- Main rail of an overhead arcade gantry, 620 mm between two end housings. Datum: middle of the top face.
- A carriage hangs from two hardened rods, 6 mm thick, centred 14 mm either side and 25 mm down. Rollers 17 mm across and 8 mm wide grip them from outside, on axes 24.25 mm from the middle.
- A 9 mm belt runs the whole length twice, 9.5 mm and 32.5 mm down. Its clamps, 18 mm wide, pass below with their tops 27.5 mm down.
- Each housing is held by two M4 screws, 8 mm either side and 16.5 mm down. Its tongue, 18.8 x 4.4 x 2 mm, enters the end, centred 22.3 mm down.
- Switch holders clamp anywhere on top or sides with M3 square nuts, 5.5 x 1.8 mm.
- Load: 3.2 kg hanging; 30 N m when the scoop jams.
- Indoors, damp. 300 a year.

Everything but the end threads runs the full length, so one extrusion die makes it all. 6063-T6 takes 1.3 mm walls and anodising.

The section is 30 x 30 mm. The upper belt run returns through the hollow. A trench 19.6 mm wide and 4 mm deep underneath clears the clamps by 0.8 mm a side and 1.5 mm above.

Each rod's centre lies 1 mm inside the side face. The rod stands 2 mm proud for its rollers, yet the groove's mouth is only 5.66 mm, so a 6 mm rod can't leave. The groove is extruded 0.3 mm wider to let the rod slide in, and its lips are then rolled down. A jam loads the rods with 30 N m over 28 mm, about 1.1 kN a side, which a pull test must prove.

Four slots, 3.4 mm at the mouth and 5.9 mm inside, keep the square nuts from turning. Two round ports are extruded at tap size and threaded M4, 14 mm deep, at both ends.

The model, in CadQuery:

```python
"""Long beam. The origin lies at one end, on the top face's middle line, 310 mm from the brief's datum; x runs along the beam and z up."""

import cadquery as cq

CORE = {3: 2.5, 4: 3.3, 5: 4.2}  # tap drills
LONG_BEAM = 620
BEAM, BEAM_WALL, BEAM_EDGE, DIE_RADIUS = 30, 1.3, 1.5, 0.4
GUIDE_D, GUIDE_Y, GUIDE_Z = 6, 14, -25
TRENCH_W, TRENCH_Z = 19.6, -26  # room for the belt clamps
SLOT_MOUTH, SLOT_LIP, SLOT_W, SLOT_DEEP = 3.4, 1.2, 5.9, 4.6  # for DIN 562 M3 square nuts
TOP_SLOT_Y, SIDE_SLOT_Z = 8.5, -11
PORT_Y, PORT_Z, PORT_BOSS, PORT_THREAD = 8, -16.5, 6.6, 14  # M4 screw ports

inside = BEAM - 2 * BEAM_WALL
top_slots = [(s * TOP_SLOT_Y, 0) for s in (-1, 1)]
side_slots = [(s * BEAM / 2, SIDE_SLOT_Z) for s in (-1, 1)]
guides, ports = [(s * GUIDE_Y, GUIDE_Z) for s in (-1, 1)], [(s * PORT_Y, PORT_Z) for s in (-1, 1)]

# the belt returns through it
slot_room, slot_floor = SLOT_W + 2 * BEAM_WALL, SLOT_DEEP + BEAM_WALL
hollow = (
    cq.Sketch()
    .push([(0, TRENCH_Z / 2)])
    .rect(inside, -TRENCH_Z - 2 * BEAM_WALL)
    .reset()
    .push(top_slots)
    .rect(slot_room, 2 * slot_floor, mode="s")
    .reset()
    .push(side_slots)
    .rect(2 * slot_floor, slot_room, mode="s")
    .reset()
    .push([(-BEAM / 2, 0), (BEAM / 2, 0)])
    .rect(2 * slot_floor, -2 * SIDE_SLOT_Z, mode="s")
    .reset()
    .push(ports)
    .circle(PORT_BOSS / 2, mode="s")
    .reset()
    .push(guides)
    .circle(GUIDE_D / 2 + BEAM_WALL, mode="s")
    .reset()
    .clean()
    .vertices()
    .fillet(DIE_RADIUS)
    .reset()
)

# nut slots, guide grooves and screw ports
nut_deep = SLOT_DEEP - SLOT_LIP
nut_middle = (SLOT_DEEP + SLOT_LIP) / 2
grooves = (
    cq.Sketch()
    .push(top_slots)
    .rect(SLOT_MOUTH, 2 * SLOT_DEEP)
    .reset()
    .push([(y, -nut_middle) for y, _ in top_slots])
    .rect(SLOT_W, nut_deep)
    .reset()
    .push(side_slots)
    .rect(2 * SLOT_DEEP, SLOT_MOUTH)
    .reset()
    .push([(s * (BEAM / 2 - nut_middle), SIDE_SLOT_Z) for s in (-1, 1)])
    .rect(nut_deep, SLOT_W)
    .reset()
    .push(guides)
    .circle(GUIDE_D / 2)
    .reset()
    .push(ports)
    .circle(CORE[4] / 2)
    .reset()
    .clean()
)

trench = (
    cq.Workplane("YZ")
    .center(0, TRENCH_Z - BEAM / 2)
    .rect(TRENCH_W, BEAM)
    .extrude(LONG_BEAM)
)

beam = (
    cq.Workplane("YZ")
    .center(0, -BEAM / 2)
    .rect(BEAM, BEAM)
    .extrude(LONG_BEAM)
    .edges("|X and >Z")
    .fillet(BEAM_EDGE)
    .cut(trench)
    .edges("|X")
    .filter(lambda e: e.Center().z < GUIDE_Z)
    .fillet(DIE_RADIUS)
    .cut(cq.Workplane("YZ").placeSketch(hollow).extrude(LONG_BEAM))
    .cut(cq.Workplane("YZ").placeSketch(grooves).extrude(LONG_BEAM))
)

for x in (0, LONG_BEAM - PORT_THREAD):
    beam = beam.cut(
        cq.Workplane("YZ", origin=(x, 0, 0)).pushPoints(ports).circle(2).extrude(PORT_THREAD)  # M4
    )

result = beam
```
